An open fan motor spins at up to 22,000 rpm inside a guard ring, with loose 1 to 3 mm leads passing overhead. This part closes the ring.
- Ring: bore Ø42.7 and outside Ø44.7 at its top.
- Two bosses, Ø5.8, level with the ring's top, opposite each other at 25.2 mm from the axis. Each has a pilot hole for a 2.9 mm self-tapping screw.
- Rotor: Ø32, its top 1.2 mm below the ring's top.
- A circuit board, 16 mm wide, crosses over the axis 2.2 mm above the ring's top. The bosses stand beside it, 22.8 mm from its middle line. One of the board's own screw heads hangs to 0.2 mm below the ring's top, and comes within 23.2 mm of the axis.
- The motor's cooling air enters here and through four slots in the ring, 4 mm wide and open at the top, one of which also passes the motor's lead. It leaves through six 3.6 mm holes below, which must stay the narrowest place.
- 50,000 a year; damp air, 0 to 40 °C.

The board leaves 2.2 mm of height, so the cap is a flat plate 1.5 mm thick with 0.7 mm to spare. Its screws' heads stand 2.4 mm higher, but 12 mm to the side of the board. The plate's edge, 22.7 mm from the axis, passes the board's own screw head by 0.5 mm. It carries almost no load, and ABS is enough.

Air comes in through 36 holes of 2.4 mm on three circles. Together they open 163 mm², against 61 mm² in the six holes below, so the cap doesn't throttle the cooling. A loop of lead can hardly enter holes of that size.

A ring under the plate drops 1.5 mm into the guard's bore and centres the cap with about 0.2 mm of play all round. It is tapered to find its way in, and its inside stays 3.9 mm clear of the rotor. Two ears reach out to the bosses for the screws. The whole part draws straight from a two-part mould.

The part in FreeCAD (millimetres):

```python
"""Fan cap."""

import math

import FreeCAD as App
import Part
from FreeCAD import Vector

CLEAR_R = 1.7
BOSS_R = 3.2
GUARD_R = 21
GUARD_T = 1.7
CAP_T = 1.5
CAP_SCREW_R = 25.2


def turned(*profile):
    """A closed profile of (r, z) points, revolved about z."""
    points = [Vector(r, 0, z) for r, z in profile]
    face = Part.Face(Part.makePolygon(points + points[:1]))
    return face.revolve(Vector(0, 0, 0), Vector(0, 0, 1), 360)


def slot(length, radius, height):
    """A slot along x, with its end centres length apart."""
    x = length / 2
    a, b = Vector(-x, -radius, 0), Vector(x, -radius, 0)
    c, d = Vector(x, radius, 0), Vector(-x, radius, 0)
    wire = Part.Wire([
        Part.LineSegment(a, b).toShape(),
        Part.Arc(b, Vector(x + radius, 0, 0), c).toShape(),
        Part.LineSegment(c, d).toShape(),
        Part.Arc(d, Vector(-x - radius, 0, 0), a).toShape(),
    ])
    return Part.Face(wire).extrude(Vector(0, 0, height))


def polar_holes(r, count, radius):
    """Cutters for count holes, evenly spaced on a circle of radius r."""
    cutters = []
    for i in range(count):
        angle = 2 * math.pi * i / count
        base = Vector(r * math.cos(angle), r * math.sin(angle), -1)
        cutters.append(Part.makeCylinder(radius, CAP_T + 2, base))
    return cutters


cap = Part.makeCylinder(GUARD_R + GUARD_T, CAP_T)
cap = cap.fuse(slot(2 * CAP_SCREW_R, BOSS_R, CAP_T)).removeSplitter()

cutters = polar_holes(CAP_SCREW_R, 2, CLEAR_R)
for r, holes in ((6, 6), (11, 12), (16, 18)):  # for the motor's air; too small for a loop of wire
    cutters += polar_holes(r, holes, 1.2)
cap = cap.cut(cutters)

spigot = turned((GUARD_R - 1.1, 0), (GUARD_R + 0.1, 0), (GUARD_R + 0.05, -1), (GUARD_R - 0.4, -1.5), (GUARD_R - 1.05, -1.5))
cap = cap.fuse(spigot).removeSplitter()

result = cap
Part.show(result)
```
